- Purpose: the turning half of the end stop on a robot's upright base axis. It must stop the axis in both directions, beyond 185° each way from the middle.
- Datum: the base axis, and the underside of a turning flange 480 mm in diameter.
- Two M16 screw places in that flange may be used, at ±10° on a 444 mm circle.
- Below the flange the turning case is 400 mm in diameter.
- It strikes an upright post, 30 mm in diameter, at radius 288. Opposite the middle position, the post can slide 14° each way round the axis before it stops dead.
- Fixed parts begin at radius 320, and 25 mm below the flange. Inside radius 238 they begin 42 mm below it.
- Load: 12,000 N m of drive torque, either way.
- Factory air, some weld spatter.
- 2,000 a year.

At radius 288 the drive pushes with 12,000 / 0.288 = 42 kN. A flat plate with one nose can take that from either side, so the part is symmetrical.

- The nose is 44 mm wide. With the post's radius it takes up 7.4°, so contact comes at 180 + 14 − 7.4 = 186.6°. A nose wider than about 60 mm would stop the axis before 185°.
- It reaches radius 318, past the post's far side at 303 and 2 mm inside the limit.
- The plate is 20 mm thick, 5 mm clear of what lies below. The screws' heads stand 16 mm below the plate, inside radius 234, and clear the fixed parts there by 6 mm. Bending at the nose's root is about 120 MPa, which S355 carries. Radii of 20 mm ease the corners there.
- The foot widens to 124 mm round the two screws, and its inner edge clears the case by 3 mm.
- The screws stand 77 mm apart, and the push acts 69 mm outside them. Each takes 21 kN of the push and 42 × 69 / 77 = 38 kN from its moment, together 43 kN. Friction can't hold that, so the plate slips in its holes until the plain shanks bear. They then see about 210 MPa in shear, which class 8.8 or better carries. After a hit at full torque both screws are changed.

Every edge is a plain profile, so the part is laser-cut complete with its 17.5 mm holes, then tumbled and painted.

The model, in CadQuery:

```python
"""Stop cam. The flange's underside is z = 0, and z points down."""

import math
import cadquery as cq


def polar(radius, angle):
    return radius * math.cos(math.radians(angle)), radius * math.sin(math.radians(angle))


METRIC = {16: (2, 17.5, 24, 14)}
case_bolts = (444, 18, 16)  # Bolt ring: circle, count, thread
CAM_T, CAM_OUTLINE = 20, [(203, -62, 6), (240, -62, 10), (262, -22, 20), (318, -22, 16), (318, 22, 16), (262, 22, 20), (240, 62, 10), (203, 62, 6)]
CAM_HOLES = [polar(case_bolts[0] / 2, side * 180 / case_bolts[1]) for side in (-1, 1)]

plate = cq.Workplane("XY").polyline([p[:2] for p in CAM_OUTLINE]).close().extrude(CAM_T)
for x, y, radius in CAM_OUTLINE:
    plate = plate.edges(cq.selectors.NearestToPointSelector((x, y, CAM_T / 2))).fillet(radius)

result = (
    plate.faces(">Z")
    .workplane(origin=(0, 0, 0))
    .pushPoints(CAM_HOLES)
    .hole(METRIC[case_bolts[2]][1])
)
```
